Third panel of a survey glider's right wing, 315 mm long; 60 a year. Neighbours' section: 250 mm chord, 13% thick, 8.8% camber. Sizes are aft of and above the leading edge.

- Tubes slide through: 16 mm at 58/19.5, 10 mm at 151/18.6.
- Aileron: hinge at 172/16.1, nose radius 10.5 mm, 20° up, 15° down; four bushes, 3 × 5 mm, 17.5 and 112.5 mm from each end.
- Servo, 30 × 10 × 30 mm: axis at 113/13.1, mid-span, on a 46.8 × 53 mm cover underneath.
- Both ends: strap screw, M3, at 87/38.6, 7 mm from the seam.
- Inner end: 4 mm peg, 6 mm long, at 7/3.4; connector 12 × 8 × 6 mm at 128/11.
- Near the inner end: a 4 mm airspeed probe facing forward, and its 13 × 16 × 6 mm sensor behind a 47 × 42 mm cover.

Lift reaches 30 N at 5 g.

So many seats in one thin shell point to powder-printed PA12, where each costs only shape. The skin is 0.8 mm thick, on four inner ribs of 0.8 mm and end ribs of 1.6 mm.

The tubes carry the bending, and slide in bores with 0.3 mm of play. The panel has to pass its twist to them, so a zigzag of 4 mm struts crosses each end rib between the tubes. Other windows save weight and let leads through.

At the hinge, a round cove leaves 0.6 mm round the aileron's nose, and a lip of upper skin covers the gap. Four lugs hold the bushes. Threaded inserts take the strap screws.

The probe sits in an 8 mm sleeve 27 mm from the inner end, tilted 6° nose down. The sensor hangs close behind it on two screws, so the hoses stay short, and an opening in the underside reaches both. The hole for the peg is at the inner end only, so the panel can't go on the left wing.

The model, in build123d:

```python
"""Right aileron panel: x forward from the leading edge, so sizes aft of it are negative; y from mid-span toward the inner end; z up."""

import math
from bisect import bisect
from collections import namedtuple
from functools import cache
from build123d import *

SKIN = 0.8
SLIDE, BOND, LEAD_IN = 0.3, 0.2, 0.5  # play on a diameter, sliding and glued; chamfer at a hole's mouth
EDGE = 1.0  # thickness of trailing edges
PILOT_22 = 1.7
INSERT_D, INSERT_L = 4.0, 4.0  # the hole for an M3 heat-set insert, whose knurl is 4.6
CHORD, THICK, CAMBER, CAMBER_AT = 250, 0.13, 0.088, 0.35
WING_Z, STUB, PANEL, ANHEDRAL = 112, 95, 315, 1.7
SEAM = 0.5
END_RIB = 1.6
RIB = 0.8
RIBS = (-103, -45, 45, 103)
MIDDLE_RIBS = (-78, 0, 78)
ROOF_SPREAD = [(0, 0), (0.15, 0), (0.35, 1), (0.7, 1), (0.9, 0), (1, 0)]
WINDOWS, WINDOW_RIM, MIDDLE_RIM = [(12, 45), (70, 141), (161, 205)], 4, 3  # lightening holes and cable way
STRUT_KNEES, STRUT_W = (70, 89, 108, 141), 4  # struts across the end ribs' middle windows pass the wing's twist from panel to spars
MAIN_SPAR_X = -58
MAIN_SPAR = (16, 14)
REAR_SPAR_X = -151
REAR_SPAR = (10, 8)
SPAR_START = 3
COLLAR_WALL, COLLAR_L, END_COLLAR_L, ROOT_COLLAR_L = 1.2, 2.5, 8, 12  # behind a rib, at a panel's ends, and at the wing's root
FUNNEL, FUNNEL_L = 2, 3  # leads a spar into each hidden collar
JOINER_X, JOINER_Z, JOINER, JOINER_L = -82, 129.5, (16, 14), 600
WING_SLEEVE_D = 18
DOWEL_X, DOWEL = (-22, -127), (4, 24)  # incidence pins
PLUG_X, PLUG_Z, PLUG = -107, 21, (20, 10, 8)  # 8-pin wing plug
SEAM_PLUG_X, SEAM_PLUG_Z, SEAM_PLUG = -128, 11, (12, 8, 6)  # at both ends of the middle panel
KEY_X, KEY = -7, (4, 6)  # its pegs find a hole only in the proper end of a neighbour, so left and right can't be swapped
STRAP_X = -87
STRAP_Z = 38.6
STRAP_PITCH = 14
PROBE_AT, PROBE_DIP, PROBE_D, PROBE_L, PROBE_OUT = (-10, 130.5, 14), 6, 4, 62, 47  # right aileron panel
SENSOR_X, SENSOR_Y, SENSOR_TILT, SENSOR_PITCH = -34, 115, 19, 6
ACCESS, ACCESS_COVER, ACCESS_PITCH = (43, 29), (47, 42), 35.6  # openings in the underside
SENSOR_ACCESS = Pos(SENSOR_X, 128, -0.4) * Rot(0, 9, 0) * Rot(0, 0, 90)
Servo = namedtuple("Servo", "long high thick ahead arm slot_x slot")
WING_SERVO = Servo(30, 30, 10, 8, 20, -3, 28)
WING_HINGE_X = -172
WING_SERVO_AT = (-113, 0, 13.1)
WING_LUGS = (-140, -45, 45, 140)
WING_LUG_R = 3.2
LUG_W = 5
BUSH_D = 3
COVE = 0.6
CASE_GAP = 3.5
EAR = 2.7
COVER_T = 1.4
SIDES = (1, -1)  # left, right
CUT = Mode.SUBTRACT


def cos(degrees):
    return math.cos(math.radians(degrees))


def wing_frame(side, out=0.0):
    """On the leading edge, so far out from the stub's end."""
    return Pos(0, side * STUB, WING_Z) * Rot(-side * ANHEDRAL, 0, 0) * Pos(0, side * out, 0)


def station(y):
    """The plane of a rib: its x is x, and its y is z."""
    return Plane.XZ.offset(-y)


def rod(d, start, end):
    way = Vector(end) - Vector(start)
    return Solid.make_cylinder(d / 2, way.length, Plane(origin=start, z_dir=way))


def bore(d, mouth, floor, through=False):
    """A hole with a lead-in at its mouth, or at both ends if it goes through."""
    way, r = Vector(floor) - Vector(mouth), d / 2
    far = [(r, way.length - LEAD_IN), (r + LEAD_IN, way.length), (r + LEAD_IN, way.length + 1), (0, way.length + 1)] if through else [(r, way.length), (0, way.length)]
    profile = Face(Wire.make_polygon([(x, 0, z) for x, z in [(0, -1), (r + LEAD_IN, -1), (r + LEAD_IN, 0), (r, LEAD_IN), *far]]))
    return Solid.revolve(profile, 360, Axis.Z).moved(Plane(origin=mouth, z_dir=way).location)


def turned(profile, x=0.0, z=0.0):
    """A profile of radius and y, turned about a line along the span."""
    return Solid.revolve(Face(Wire.make_polygon(profile)), 360, Axis.Y).moved(Pos(x, 0, z))


def funnel(d, x, z, end, way, deep=FUNNEL):
    """The blank of a ring that ends at this y, and leads a tube that comes that way into its bore."""
    r, rim, mouth = d / 2, d / 2 + deep + SKIN, end - way * FUNNEL_L
    return turned([(0, mouth + way * deep), (r, mouth + way * deep), (r + deep, mouth), (rim, mouth), (rim, end), (0, end)], x, z)


def block(x0, x1, y0, y1, z0, z1):
    return Solid.make_box(abs(x1 - x0), abs(y1 - y0), abs(z1 - z0), Plane((min(x0, x1), min(y0, y1), min(z0, z1))))


def between(rows, x):
    """The row at x, on curves that pass through the given rows and never overshoot them."""
    rates = [[(v - u) / (b[0] - a[0]) for u, v in zip(a, b)] for a, b in zip(rows, rows[1:])]
    slopes = [rates[0], *([2 * p * q / (p + q) if p * q > 0 else 0 for p, q in zip(a, b)] for a, b in zip(rates, rates[1:])), rates[-1]]
    k = min(max(bisect([r[0] for r in rows], x) - 1, 0), len(rows) - 2)
    h = rows[k + 1][0] - rows[k][0]
    t = (x - rows[k][0]) / h
    return [(1 + 2 * t) * (1 - t) ** 2 * a + t * (1 - t) ** 2 * h * p + t * t * (3 - 2 * t) * b + t * t * (t - 1) * h * q
            for a, b, p, q in zip(rows[k], rows[k + 1], slopes[k], slopes[k + 1])]


def depth(at, chord, thick):
    """Half the thickness of a NACA four-digit section, so far behind its nose."""
    f = at / chord
    return 5 * thick * chord * (0.2969 * f ** 0.5 - 0.126 * f - 0.3516 * f ** 2 + 0.2843 * f ** 3 - 0.1036 * f ** 4) + EDGE / 2 * f


def foil_point(at, side=0, chord=CHORD, thick=THICK, camber=CAMBER, wall=0.0):
    """A point on the upper (1) or lower (-1) face of a section, or on its camber line (0)."""
    f = at / chord
    run = CAMBER_AT if f < CAMBER_AT else 1 - CAMBER_AT
    slope = math.atan(2 * camber * (CAMBER_AT - f) / run ** 2)
    h = depth(at, chord, thick)
    h = side * (h - wall * math.hypot(1, (depth(at + 0.01, chord, thick) - h) / 0.01))
    return -at + h * math.sin(slope), camber * chord * (1 - ((f - CAMBER_AT) / run) ** 2) + h * math.cos(slope)


def curve(points):
    return Edge.make_spline(points, parameters=list(range(len(points))))


def foil(chord=CHORD, thick=THICK, camber=CAMBER):
    """A wing section, its nose at the origin."""
    points = [foil_point(chord * (1 - cos(k * 9)) / (1 - cos(14 * 9)), 1 if k > 0 else -1, chord, thick, camber) for k in range(-14, 15)]
    return Face(Wire([curve(points), Edge.make_line(points[-1], points[0])]))


def foil_room(chord=CHORD, thick=THICK, camber=CAMBER, wall=SKIN, front=2.2, rear=None, roof=0.0):
    """The room in a wing section, between two distances from its nose; roof thickens the upper skin."""
    rear = rear or max(k * chord / 200 for k in range(100, 200) if depth(k * chord / 200, chord, thick) > wall + 0.5)
    places = [(front ** 0.5 + (rear ** 0.5 - front ** 0.5) * k / 10) ** 2 for k in range(11)]
    upper = [foil_point(at, 1, chord, thick, camber, wall + roof * between(ROOF_SPREAD, at / chord)[1]) for at in places]
    lower = [foil_point(at, -1, chord, thick, camber, wall) for at in places]
    return Face(Wire([curve(lower), Edge.make_line(lower[-1], upper[-1]), curve(upper[::-1]), Edge.make_line(upper[0], lower[0])]))


def camber_z(x):
    return foil_point(-x)[1]


def skin_z(x):
    """Height of the wing's upper face."""
    return min((foil_point(k / 4, 1) for k in range(40, 4 * CHORD)), key=lambda p: abs(p[0] - x))[1]


WING_HINGE_Z, WING_NOSE_R = camber_z(WING_HINGE_X), depth(-WING_HINGE_X, CHORD, THICK)


def insert_hole(deep=INSERT_L + 2):
    """Down from the origin: the insert's seat, with room below it for the screw's tip."""
    return rod(INSERT_D, (0, 0, 0), (0, 0, -deep))


def strap_boss(y, way):
    """The pad and boss under one end of a wing strap; the seam lies at y, and the boss that way from it."""
    return block(STRAP_X - 4.5, STRAP_X + 4.5, y + way * SEAM, y + way * (STRAP_PITCH / 2 + 4.5), STRAP_Z - 7, STRAP_Z)


def strap_hole(y, way):
    return insert_hole(5.5).moved(Pos(STRAP_X, y + way * STRAP_PITCH / 2, STRAP_Z))


def plug_pocket(way, wall=0.0, x=PLUG_X, z=PLUG_Z, size=PLUG):
    w, deep, h = size[0] / 2 + BOND / 2 + wall, size[1], size[2] / 2 + BOND / 2 + wall
    return block(x - w, x + w, -way * (0 if wall else 1), way * (deep + (0 if wall else 0.5)), z - h, z + h)


Bay = namedtuple("Bay", "x half y0 y1 z screws ears")


def bay(servo):
    """A servo's opening, from its output axis: the middle and half its length, its ends, the cover's inner face, and the screws."""
    x, y0, y1 = servo.ahead - servo.long / 2, -CASE_GAP - servo.high - 1.5, 5
    screws = [(x + way * servo.long / 2, y) for way in SIDES for y in (y0 - 3.3, y1 + 3.3)]
    ears = [(x + way * (servo.long / 2 + EAR), -CASE_GAP - servo.high / 2) for way in SIDES]
    return Bay(x, servo.long / 2 + 6.2, y0, y1, -servo.thick / 2 - 0.4, screws, ears)


def bay_frame(servo, at):
    b = bay(servo)
    frame = block(b.x - b.half - 3.6, b.x + b.half + 3.6, b.y0 - 8, b.y1 + 8, b.z - 6, b.z + 1.5)
    return frame.fuse(*[rod(5.6, (*p, b.z), (*p, b.z + 7.5)) for p in b.screws]).moved(Pos(*at))


def bay_holes(servo, at):
    b = bay(servo)
    holes = [block(b.x - b.half - 2.4, b.x + b.half + 2.4, b.y0 - 6.7, b.y1 + 6.7, b.z - 8, b.z), block(b.x - b.half, b.x + b.half, b.y0, b.y1, b.z - 1, b.z + 2)]
    return [h.moved(Pos(*at)) for h in holes + [rod(PILOT_22, (*p, b.z - 1), (*p, b.z + 6.3)) for p in b.screws]]


def access_screws(at):
    return [at * Pos(0, way * ACCESS_PITCH / 2, 0) for way in SIDES]


def access_frame(at):
    """The ledge and screw bosses round an opening in a wing panel's underside."""
    long, wide = (size / 2 + 1.4 for size in ACCESS_COVER)
    ledge = block(-long, long, -wide, wide, -2, COVER_T + 1.2).moved(at)
    inside = Solid.extrude(station(-PANEL / 2) * foil_room(wall=SKIN / 2, front=1.2), Vector(0, PANEL, 0))
    return (ledge & inside).fuse(*[rod(5.6, (0, 0, COVER_T), (0, 0, 8.5)).moved(screw) for screw in access_screws(at)])


def access_holes(at):
    (long, wide), (a, b) = (size / 2 + BOND for size in ACCESS_COVER), (size / 2 for size in ACCESS)
    holes = [block(-long, long, -wide, wide, -3, COVER_T).moved(at), block(-a, a, -b, b, 0, COVER_T + 2).moved(at)]
    return holes + [rod(PILOT_22, (0, 0, 0), (0, 0, 7.5)).moved(screw) for screw in access_screws(at)]


def cove(x, z, r, lip):
    """What a control surface takes from its panel: a round cove under a lip of the upper skin."""
    with BuildSketch() as cut:
        with Locations((x, z)):
            Circle(r + COVE)
            Polygon((r + COVE, 0), (lip, 0), (lip, 30), (-120, 30), (-120, -30), (r + COVE, -30), align=None)
    return cut.sketch


def hinge_lug(x, y, z, r, reach):
    return (block(x, x + reach, y - LUG_W / 2, y + LUG_W / 2, z - r, z + r) + rod(2 * r, (x, y - LUG_W / 2, z), (x, y + LUG_W / 2, z)))


def lug_bores(x, z, lugs):
    return [bore(BUSH_D + BOND, (x, y - LUG_W / 2, z), (x, y + LUG_W / 2, z), True) for y in lugs]


SPARS = [(MAIN_SPAR_X, MAIN_SPAR[0]), (REAR_SPAR_X, REAR_SPAR[0])]


def spar_rod(x, d, y0, y1):
    return rod(d, (x, y0, camber_z(x)), (x, y1, camber_z(x)))


def spar_bore(x, d, mouth, floor, through=False):
    return bore(d, (x, mouth, camber_z(x)), (x, floor, camber_z(x)), through)


def spar_collar(x, d, y0, y1):
    return spar_rod(x, d + SLIDE + 2 * COLLAR_WALL, y0, y1)


def spar_funnel(x, d, end, way):
    return funnel(d, x, camber_z(x), end, way)


def struts():
    """A zigzag from skin to skin, between the spars."""
    knees = [foil_point(at, 1 if k % 2 else -1, wall=STRUT_W / 2) for k, at in enumerate(STRUT_KNEES)]
    with BuildSketch(mode=Mode.PRIVATE) as zigzag:
        for a, b in zip(knees, knees[1:]):
            SlotCenterPoint((Vector(a) + Vector(b)) / 2, b, STRUT_W)
    return zigzag.sketch


def seam_pocket(way, wall=0.0):
    """For the connector at that end of a straight panel."""
    return plug_pocket(-way, wall, SEAM_PLUG_X, SEAM_PLUG_Z, SEAM_PLUG).moved(Pos(0, way * PANEL / 2, 0))


@cache
def wing_panel(hinged, root=False):
    """A straight left panel about its middle: skin, ribs and spar collars; hinged, with a cove and a servo bay; root, with the wing joint."""
    end = PANEL / 2
    rear = -WING_HINGE_X - WING_NOSE_R - COVE - SKIN - 0.4 if hinged else None
    windows = [WINDOWS[0], (95, WINDOWS[1][1])] if root else WINDOWS[:2 if hinged else 3]
    inner, rim = (RIBS, WINDOW_RIM) if hinged else (MIDDLE_RIBS, MIDDLE_RIM)
    ribs = [(y, 3 if root and y == RIBS[2] else RIB) for y in inner] + [(way * (end - END_RIB / 2), END_RIB) for way in SIDES]
    seams = [1 if root else -1] if hinged else SIDES  # the ends at which the middle panel meets a neighbour
    joiner = wing_frame(1, end).inverse()
    with BuildPart() as inside:
        with BuildSketch(station(0)):
            add(foil_room(rear=rear))
        extrude(amount=end, both=True)
        for y, thick in ribs:
            holes = [(28, 45)] if root and y < RIBS[0] else WINDOWS[:2] if root and y > RIBS[2] else windows
            with BuildSketch(station(y)):
                Rectangle(3 * CHORD, CHORD)
                for front, back in holes:
                    add(foil_room(wall=rim, front=front, rear=back), mode=CUT)
                if y not in inner:
                    add(struts())
            extrude(amount=thick / 2, both=True, mode=CUT)
        for x, d in SPARS:
            collars = {1: END_COLLAR_L, -1: ROOT_COLLAR_L if root else END_COLLAR_L}
            add([spar_collar(x, d, way * end, way * (end - long)) for way, long in collars.items()], mode=CUT)
            for way in (-seam for seam in seams):  # a spar comes in at the seam; the middle panel goes on either way round
                add([spar_funnel(x, d, y, way) for y in (*inner, way * (end - collars[way]))], mode=CUT)
                if hinged:
                    add([spar_collar(x, d, y, y + way * COLLAR_L) for y in RIBS], mode=CUT)
        add([seam_pocket(way, 1.2) for way in seams], mode=CUT)
        if hinged:
            add(bay_frame(WING_SERVO, WING_SERVO_AT), mode=CUT)
        if root:
            add(rod(WING_SLEEVE_D, (JOINER_X, STUB, JOINER_Z), (JOINER_X, STUB + end + RIBS[2], JOINER_Z)).moved(joiner), mode=CUT)
            for y in (STUB + 4, STUB + end + RIBS[2] - 1):
                add(rod(JOINER[0] + 4.3, (JOINER_X, y - 5, JOINER_Z), (JOINER_X, y + 5, JOINER_Z)).moved(joiner), mode=CUT)
            add([spar_rod(x, 8, -end, 15 - end) for x in DOWEL_X], mode=CUT)
            add(plug_pocket(1, 1.5).moved(Pos(0, -end, 0)), mode=CUT)
    with BuildPart() as panel:
        with BuildSketch(station(0)):
            add(foil())
        extrude(amount=end - SEAM, both=True)
        with BuildSketch(station(0)):
            add(foil_room(wall=SKIN / 2, front=1.2))  # the end ribs stand proud, which leaves a seam
        extrude(amount=end, both=True)
        add(inside.part, mode=CUT)
        if hinged:
            extrude(station(0) * cove(WING_HINGE_X, WING_HINGE_Z, WING_NOSE_R, 4), amount=end + 1, both=True, mode=CUT)
            add([hinge_lug(WING_HINGE_X, y, WING_HINGE_Z, WING_LUG_R, WING_NOSE_R + COVE + 1) for y in WING_LUGS])
            add(lug_bores(WING_HINGE_X, WING_HINGE_Z, WING_LUGS), mode=CUT)
            add(bay_holes(WING_SERVO, WING_SERVO_AT), mode=CUT)
            add([spar_bore(KEY_X, KEY[0] + 2 * SLIDE, way * end, way * (end - KEY[1] - 1)) for way in seams], mode=CUT)
        else:
            r, tip = KEY[0] / 2, end + KEY[1]
            add([turned([(0, way * end), (r, way * end), (r, way * (tip - LEAD_IN)), (r - LEAD_IN, way * tip), (0, way * tip)], KEY_X, camber_z(KEY_X)) for way in seams])
        add([seam_pocket(way) for way in seams], mode=CUT)
        add([strap_boss(way * end, -way) for way in SIDES])
        add([strap_hole(way * end, -way) for way in SIDES], mode=CUT)
        add([spar_bore(x, d + BOND, end, SPAR_START - end) if root else spar_bore(x, d + SLIDE, end, -end, True) for x, d in SPARS], mode=CUT)
        if root:
            holes = [bore(JOINER[0] + SLIDE, (JOINER_X, STUB + 0.7, JOINER_Z), (JOINER_X, JOINER_L / 2 + 3, JOINER_Z))]
            holes += [bore(DOWEL[0] + SLIDE, (x, STUB + 0.6, WING_Z + camber_z(x)), (x, STUB + DOWEL[1] / 2 + 1, WING_Z + camber_z(x))) for x in DOWEL_X]
            add([h.moved(joiner) for h in holes] + [plug_pocket(1).moved(Pos(0, -end, 0))], mode=CUT)
    return panel.part


def probe_frame():
    return Pos(*PROBE_AT) * Rot(0, PROBE_DIP, 0)


def sensor_frame():
    return Pos(SENSOR_X, SENSOR_Y, skin_z(SENSOR_X) + 0.3) * Rot(0, SENSOR_TILT, 0)


sleeve = rod(PROBE_D + 4, (PROBE_OUT - PROBE_L + 2, 0, 0), (12, 0, 0)).moved(probe_frame())
nose = Solid.extrude(station(PROBE_AT[1] - 6) * foil_room(wall=SKIN / 2, front=1.2), Vector(0, 12, 0))
with BuildPart() as panel:
    add(mirror(wing_panel(True), Plane.XZ, mode=Mode.PRIVATE))
    add(sleeve & nose)
    add(rod(PROBE_D + BOND, (PROBE_OUT - PROBE_L, 0, 0), (20, 0, 0)).moved(probe_frame()), mode=CUT)
    with BuildSketch(Plane(sensor_frame())):
        SlotCenterToCenter(SENSOR_PITCH, 5.5)
    extrude(amount=-3)
    with BuildSketch(Plane(sensor_frame())):
        with GridLocations(SENSOR_PITCH, 0, 2, 1):
            Circle(1.15)
    extrude(amount=-3, mode=CUT)
    add(access_frame(SENSOR_ACCESS))
    add(access_holes(SENSOR_ACCESS), mode=CUT)

result = panel.part
```
